Design the shelf that carries the endoscope's light source in a 19 inch tower. Its lamp module drops out through the bottom, so the shelf has to let it pass, and hands with it.

Datum: middle of the tower, on the shelf's surface; y to the rear. The front rails' faces are at y = -256, with M6 threads at x = ±232.55, 12.5 mm below and 16.1 above the surface. Ties at the sides have their inner faces at x = ±222, with M4 screws at y = 150, 15 mm up. The light source stands on 20 mm feet at (±178, -208) and (±178, 116). Two brackets behind it use M3 screws at (±80, 146) and (±80, 174). The module is 158 x 196 mm in plan, centred on (-122, -98).

Allow 200 N. Mains cords hang behind y = 203, and liquids get spilt. One a cart, 250 a year.

The opening for the module takes away much of the floor, so the edges must do the carrying. The shelf is a pan of 1.5 mm DC01, laser cut, folded and powder coated, with side flanges that rise 28 mm. Even with 100 N at the middle of one flange, 10 N m on 218 mm³ gives 47 MPa.

The opening is 162 x 200 mm, 2 mm clear of the module all round, with 8 mm corners. It still leaves 19 mm of floor at the left, and the front left foot stands right at its edge. Since hands pass through, a router breaks the opening's edges before coating.

Ears folded out at the front carry the M6 holes. The M4 and M3 threads are clinch nuts, as the sheet is too thin to tap. The 4 mm hole at (190, 120) is for an earth stud that only the tower's lowest shelf takes; here it stays empty.

The front lip turns down 13 mm and stiffens the edge. The rear lip turns up 13 mm and keeps spills from running straight onto the cords; they leave at the corners, over the front edge or through the opening.

CAD program (OpenSCAD, mm):

```openscad
// Light shelf.

$fn = 96;
eps = 0.01;

CLINCH_3 = 4.2;
CLINCH_4 = 5.4;
CLEAR_6 = 6.6;
STUD_D = 4;
U = 44.45;
RACK_W = 482.6;
RACK_X = 232.55;
RACK_Z = 229.5;
U_HOLES = [6.35, 22.225, 38.1];
RAIL_Y = 256;

// Height of hole 0, 1 or 2 of a rack unit.
function rack(unit, hole) = RACK_Z + unit * U + U_HOLES[hole];

SHELF_STUD = [190, 120];
SHELF_T = 1.5;
SHELF_X = 222;
SHELF_BACK = 203;
SHELF_SIDE = 28;
SHELF_LIP = 13;
SHELF_LIP_X = 200;
EAR_HOLES = [-12.5, rack(3, 0) - rack(2, 1) - 12.5];
TIE_RISE = 15;
TIE_HOLE_Y = 150;
STAY_X = 80;
STAY_FEET = [16, 44];
LIGHT = [412, 352, 114];
LIGHT_Y = -222;
PORT_X = -136;
HATCH_AT = [14, 124];
HATCH = [158, 196];
HATCH_R = 8;
UNIT_BACK = LIGHT_Y + LIGHT[1];

start = 3 - RAIL_Y;
face = -RAIL_Y - SHELF_T;

// Extrudes a profile of x and z towards -y, from the given y.
module front(y, h) {
    translate([0, y, 0]) rotate([90, 0, 0]) linear_extrude(h) children();
}

// Extrudes a profile of y and z to x on both sides of the middle.
module side(x) {
    rotate([90, 0, 90]) linear_extrude(2 * x, center = true) children();
}

function bend(r, from, to, steps = 24) = [
    for (i = [0 : steps])
        let (a = from + (to - from) * i / steps)
        [2 * SHELF_T + r * cos(a), 2 * SHELF_T + r * sin(a)]
];

// Section of a sheet bent square at an inner radius of its thickness,
// with the outer corner at the origin and legs along +x and +y.
module folded(w, h) {
    polygon(concat(
        [[w, 0], [w, SHELF_T]],
        bend(SHELF_T, 270, 180),
        [[SHELF_T, h], [0, h]],
        bend(2 * SHELF_T, 180, 270)
    ));
}

// Hole down through the floor.
module floor_hole(d) {
    translate([0, 0, -SHELF_T - eps]) cylinder(d = d, h = SHELF_T + 2 * eps);
}

// Floor, side flanges and a raised rear lip, with the top face at z = 0.
// What is spilt leaves by the rear corners or over the open front.
module shelf_pan() {
    difference() {
        union() {
            front(SHELF_BACK - 5, SHELF_BACK - 5 - start)
                for (m = [0, 1]) mirror([m, 0])
                    translate([-SHELF_X, -SHELF_T])
                        folded(SHELF_X + eps, SHELF_SIDE + SHELF_T);
            side(SHELF_LIP_X)
                translate([SHELF_BACK, -SHELF_T]) mirror([1, 0])
                    folded(SHELF_BACK, SHELF_LIP + SHELF_T);
        }
        side(SHELF_X + eps)
            translate([TIE_HOLE_Y, TIE_RISE]) circle(d = CLINCH_4);
    }
}

module ear() {
    left = SHELF_X + 4;
    right = RACK_W / 2;
    bottom = EAR_HOLES[0] - 6;
    r = 2;
    difference() {
        union() {
            translate([SHELF_X - SHELF_T, face, 2.5])
                linear_extrude(SHELF_SIDE - 2.5)
                    folded(right - SHELF_X + SHELF_T, start + 2 - face);
            front(-RAIL_Y, SHELF_T)
                hull() {
                    for (x = [left + r, right - r])
                        translate([x, bottom + r]) circle(r);
                    translate([left, 0]) square([right - left, 5]);
                }
        }
        front(-RAIL_Y + eps, SHELF_T + 2 * eps)
            for (z = EAR_HOLES) translate([RACK_X, z]) circle(d = CLEAR_6);
    }
}

module make_shelf() {
    difference() {
        union() {
            shelf_pan();
            side(SHELF_LIP_X)
                translate([face, 0]) mirror([0, 1]) folded(-face, SHELF_LIP);
            ear();
            mirror([1, 0, 0]) ear();
        }
        for (x = [-STAY_X, STAY_X], y = STAY_FEET)
            translate([x, UNIT_BACK + y, 0]) floor_hole(CLINCH_3);
        translate(SHELF_STUD) floor_hole(STUD_D);
    }
}

difference() {
    make_shelf();
    // for the lamp module
    translate([PORT_X + HATCH_AT[0], LIGHT_Y + HATCH_AT[1], -SHELF_T - eps])
        linear_extrude(SHELF_T + 2 * eps)
            offset(r = HATCH_R)
                square([HATCH[0] + 4 - 2 * HATCH_R, HATCH[1] + 4 - 2 * HATCH_R], center = true);
}
```
